A drone motor needs a shaft that carries the propeller and turns in two 4 x 9 x 4 mm ball bearings, at z 2.2 to 6.2 and 11.1 to 15.1 from the motor's foot. The lower inner ring must slide under the preload of a 1 mm O-ring, squeezed to 0.8 mm below it by a washer and an M2.5 x 5 screw in the shaft's end. A 0.5 mm washer lies on the upper bearing. Above it the aluminium rotor hub has a 7.5 mm counterbore from z 15.6 to 16.2, then a 5.5 mm bore up to z 18.3, where a 7 mm propeller hub sits on the rotor hub's 0.3 mm high teeth, under an M5 lock nut. The propeller pulls up with 16 N at 32,000 rpm, with 0.2 N·m, and crashes strike it sideways. 8,000 a year.

Sideways hits and bearing fits both ask for a hard, accurate surface. The shaft is turned from stainless 420, hardened and then ground.

It measures 4 mm at the upper bearing for a light press. Below z 8.2 it drops to 3.98 mm, so the lower ring can slide as the O-ring pushes. The end stops at z 1.4, exactly 0.8 mm under that ring. The washer seats on the shaft itself, so the screw's force never reaches the balls.

A collar 0.6 mm thick fills the hub's counterbore. The lock nut draws it up against the hub, and its 7.55 mm straight knurl cuts into the aluminium, which keeps the shaft from turning while the nut is tightened. Above it a 5.53 mm seat presses into the 5.5 mm bore.

The 5 mm top rises 14 mm above the hub: 7 mm for the propeller and 7 mm for the nut. A 2.5 mm bore, 15 mm deep, lightens this end.

The model, in FreeCAD:

```python
"""Motor shaft."""

import FreeCAD as App
import Part
from FreeCAD import Vector

BEARING_BORE = 4
BEARING_W = 4
Z_LOW_BEARING, Z_TUBE, SHIM_T = 2.2, 15.1, 0.5
Z_HUB = 18.3
HUB_TOOTH_H = 0.3
Z_WEB = Z_TUBE + SHIM_T
PROP_D = 5
Z_SHAFT = 32.3
HUB_BORE, SHAFT_PRESS, HUB_LEAD_IN = 5.5, 0.03, 0.2
COLLAR_ROOM, Z_COLLAR = 7.5, Z_WEB + 0.6  # the propeller nut draws the collar against the rotor hub
COLLAR_D = COLLAR_ROOM + 0.05
SHAFT_HOLLOW, SHAFT_SCREW, SHAFT_TAP_DEEP = (2.5, 15), 2.5, 5.5
O_RING_ROOM = 0.8
SLIDE_D, Z_SLIDE = BEARING_BORE - 0.02, Z_LOW_BEARING + BEARING_W + 2  # the lower inner ring slides under the O-ring's preload
Z_SHAFT_END = Z_LOW_BEARING - O_RING_ROOM
LEAD_IN = 0.3


def turned(points):
    """Half a section (radius, z), revolved about Z."""
    corners = [Vector(r, 0, z) for r, z in points]
    face = Part.Face(Part.makePolygon(corners + corners[:1]))
    return face.revolve(Vector(0, 0, 0), Vector(0, 0, 1), 360)


def shaft_section():
    r, slide, seat, prop, c = BEARING_BORE / 2, SLIDE_D / 2, (HUB_BORE + SHAFT_PRESS) / 2, PROP_D / 2, LEAD_IN
    hollow, deep, tap, core, z0 = SHAFT_HOLLOW[0] / 2, SHAFT_HOLLOW[1], SHAFT_SCREW / 2, (SHAFT_SCREW - 0.45) / 2, Z_SHAFT_END
    outside = [(slide - c, z0), (slide, z0 + c), (slide, Z_SLIDE), (r, Z_SLIDE), (r, Z_WEB), (COLLAR_D / 2, Z_WEB), (COLLAR_D / 2, Z_COLLAR), (seat, Z_COLLAR), (seat, Z_HUB - HUB_TOOTH_H - HUB_LEAD_IN), (prop, Z_HUB - HUB_TOOTH_H + 0.1), (prop, Z_SHAFT - 0.5), (prop - 0.5, Z_SHAFT)]
    inside = [(hollow, Z_SHAFT), (hollow, Z_SHAFT - deep), (0, Z_SHAFT - deep - 0.6 * hollow), (0, z0 + SHAFT_TAP_DEEP + 1.5 + 0.6 * core), (core, z0 + SHAFT_TAP_DEEP + 1.5), (core, z0 + SHAFT_TAP_DEEP), (tap, z0 + SHAFT_TAP_DEEP), (tap, z0)]
    return outside, inside


outside, inside = shaft_section()
shaft = turned(outside + inside)

result = shaft
Part.show(result)
```
